On the roof of a 500 g toy car sits a decorative fin, the highest point of the car and the first to touch when it rolls over or falls 900 mm on its back; 100,000 are made a year. With y rearward and z up from one datum on the centre plane, the roof's crown lies at z = 44.0 at y = −16, 45.2 from −2 to 12, 44.4 at 26 and 42.4 at 38, and arches down to both sides. The roof is 1.5 mm thick and offers a 2.6 mm hole at y = −9 and, at y = 13, a well 4.9 mm across with its floor at z = 42.4, 1.3 mm thick and drilled 2.6 mm for access from inside; a canopy ends at y = −16, and the packing leaves room up to z = 75.

This piece takes knocks but carries nothing, so ABS coloured in the mass will do, injection moulded with 1.3 mm walls. I keep it low: its top is at z = 51.4, only 6 mm above the roof, which gives a fall little leverage on the fixing. It is 47 mm long, 9 mm wide in front and 22 mm across its two tail tips.

The underside is cut to the roof's arch with 0.05 mm of gap. One screw would let the fin turn, so a tapered peg of about 2.4 mm enters the front hole, and a 4.6 mm boss stands in the well and takes a 2.3 × 6 mm screw from below. The walls lean 2 degrees for release. Inside, the top runs into the walls with a radius of 0.65 mm, half the wall, because a sharp corner there would crack first.

CAD program (CadQuery, mm):

```python
"""Fin."""

import math
import cadquery as cq

WALL = 1.5
THIN = 1.3  # walls of the small mouldings
COVE = WALL / 2  # radius of the inside corners between walls
PILOT_D = 1.8
BOSS_D = 4.6
ROOF_ROWS = [(-76, 16.5, 3), (-70.5, 22.2, 3.5), (-63, 26.6, 4), (-52, 31.4, 4.5), (-40, 36.2, 5), (-28, 40.7, 6), (-16, 44, 7), (-2, 45.2, 7.5), (12, 45.2, 7.5), (26, 44.4, 7), (38, 42.4, 7),
             (48.5, 37.8, 6.5), (58, 28.5, 5.5)]  # y, height of the crown, fall to the shoulder
ROOF_ARCH = [(0, 0), (7, 0.04), (13, 0.18), (18.5, 0.55), (24, 1.35)]  # x, share of the fall
ROOF_SCREWS = [(-59, 23.6), (-29, 35.8), (13, 42.4)]
FIN_PLAN = [(-4.6, -15.5, 1.5), (4.6, -15.5, 1.5), (5.6, 1), (7, 3), (7, 19), (11, 25.5, 1), (10.5, 31, 1), (5.5, 30, 1), (3.5, 26, 1), (-3.5, 26, 1), (-5.5, 30, 1), (-10.5, 31, 1), (-11, 25.5, 1),
            (-7, 19), (-7, 3), (-5.6, 1)]
FIN_TOP = [(-19, 47.6), (-12, 49.2), (-2, 49.8), (1, 51.4), (9, 51), (13, 49.4), (20, 49.4), (24, 48.2), (33, 46.4)]  # (y, z)
FIN_PEG_Y = -9


def tan(degrees):
    return math.tan(math.radians(degrees))


def profile(corners, inset=0.0, least=0.2):
    """The wire of an outline with its corners rounded, moved inward by inset; no radius falls under least."""
    points, edges, ends = [cq.Vector(*c[:2]) for c in corners], [], []
    for k, corner in enumerate(corners):
        come, go = (points[k] - points[k - 1]).normalized(), (points[(k + 1) % len(points)] - points[k]).normalized()
        left_in, left_out = cq.Vector(-come.y, come.x), cq.Vector(-go.y, go.x)
        tip = points[k] + (left_in + left_out) * (inset / (1 + left_in.dot(left_out)))
        if len(corner) == 2:
            ends.append((tip, None, tip))
            continue
        turn = math.atan2(come.cross(go).z, come.dot(go))
        radius = max(corner[2] - math.copysign(1, turn) * inset, least)
        leg = radius * math.tan(abs(turn) / 2)
        middle = tip + (go - come).normalized() * (radius * (1 / math.cos(turn / 2) - 1))
        ends.append((tip - come * leg, middle, tip + go * leg))
    for (start, middle, end), following in zip(ends, ends[1:] + ends[:1]):
        if middle is not None:
            edges.append(cq.Edge.makeThreePointArc(start, middle, end))
        edges.append(cq.Edge.makeLine(end, following[0]))
    return cq.Wire.assembleEdges(edges)


def true_plane(face):
    """A flat side of a loft as a true plane; any other face as it is."""
    edges = face.Edges()
    straight = all(abs(e.Length() - (e.endPoint() - e.startPoint()).Length) < 1e-6 for e in edges)
    if face.geomType() != "BSPLINE" or len(edges) != 4 or not straight:
        return face
    low, high = sorted(edges, key=lambda e: e.Center().z)[::3]
    corners = [low.startPoint(), low.endPoint(), high.endPoint(), high.startPoint()]
    return cq.Face.makeFromWires(cq.Wire.makePolygon(corners, close=True))


def pad(corners, z0, z1, inset, draft, least=0.2):
    """Extrudes an outline from z0, narrowing by its draft toward z1."""
    levels = [(z0, inset), (z1, inset + abs(z1 - z0) * tan(draft))]
    solid = cq.Solid.makeLoft([profile(corners, i, least).moved(cq.Location((0, 0, z))) for z, i in levels], True)
    shell = cq.Shell.makeShell([true_plane(face) for face in solid.Faces()])
    return cq.Workplane(obj=cq.Solid.makeSolid(shell))


def slab(side):
    """Extrudes an outline in y and z across the whole width."""
    solid = cq.Solid.extrudeLinear(profile(side), [], cq.Vector(0, 0, 28))
    return cq.Workplane(obj=solid.moved(cq.Location(cq.Plane.named("YZ", (-14, 0, 0)))))


def roof(lift=0.0):
    """All that lies under the shell's roof, raised by lift."""
    sections = []
    for k, (y, crown, fall) in enumerate(ROOF_ROWS):
        before, after = ROOF_ROWS[max(k - 1, 0)], ROOF_ROWS[min(k + 1, len(ROOF_ROWS) - 1)]
        slope = (after[1] - before[1]) / (after[0] - before[0])
        half = [(x, crown - fall * share + lift * math.hypot(1, slope, 2.2 * fall * share / max(x, 1))) for x, share in ROOF_ARCH]
        arch = [cq.Vector(-x, y, z) for x, z in half[:0:-1]] + [cq.Vector(x, y, z) for x, z in half]
        back = [arch[-1], cq.Vector(arch[-1].x, y, 0), cq.Vector(arch[0].x, y, 0), arch[0]]
        crest = cq.Edge.makeSpline(arch, parameters=[p.x for p in arch])
        sections.append(cq.Wire.assembleEdges([crest, *[cq.Edge.makeLine(a, b) for a, b in zip(back, back[1:])]]))
    return cq.Workplane(obj=cq.Solid.makeLoft(sections))


def roof_boss(y, z, top):
    """A boss that reaches from a piece on the roof down to its seat in the shell."""
    foot = cq.Vector(0, y, z)
    boss = cq.Workplane(obj=cq.Solid.makeCone(BOSS_D / 2, BOSS_D / 2 + 0.1, 9.5, foot))
    return boss.intersect(top).cut(cq.Workplane(obj=cq.Solid.makeCylinder(PILOT_D / 2, 5.3, foot)))


def fin_hood(inset=0.0):
    side = [(FIN_TOP[0][0], 30), (FIN_TOP[-1][0], 30), *[(y, z - inset) for y, z in FIN_TOP[::-1]]]
    return pad(FIN_PLAN, 39, 53, inset - 0.3, 2).intersect(slab(side))


def fin_room():
    """The hollow, rounded where the top meets the walls."""
    plan = [(*corner, 0)[:3] for corner in FIN_PLAN]
    side = [(FIN_TOP[0][0], 30), (FIN_TOP[-1][0], 30), *[(y, z - THIN, 2) for y, z in FIN_TOP[::-1]]]
    room = pad(plan, 39, 53, THIN - 0.3, 2, COVE).intersect(slab(side))
    tops = [face for face in room.faces().vals() if face.normalAt().z > 0.5]
    edges = [edge for face in tops for edge in face.Edges()]
    rim = [edge for edge in edges if sum(edge.isSame(other) for other in edges) == 1]
    return room.newObject(rim).fillet(THIN / 2)


fin_peg = cq.Workplane(obj=cq.Solid.makeCone(1.2, 1.3, 6, cq.Vector(0, FIN_PEG_Y, 43)))

result = (
    fin_hood()
    .cut(fin_room())
    .cut(roof(0.05))
    .union(roof_boss(*ROOF_SCREWS[2], fin_hood(THIN / 2)))
    .union(fin_peg)
)
```
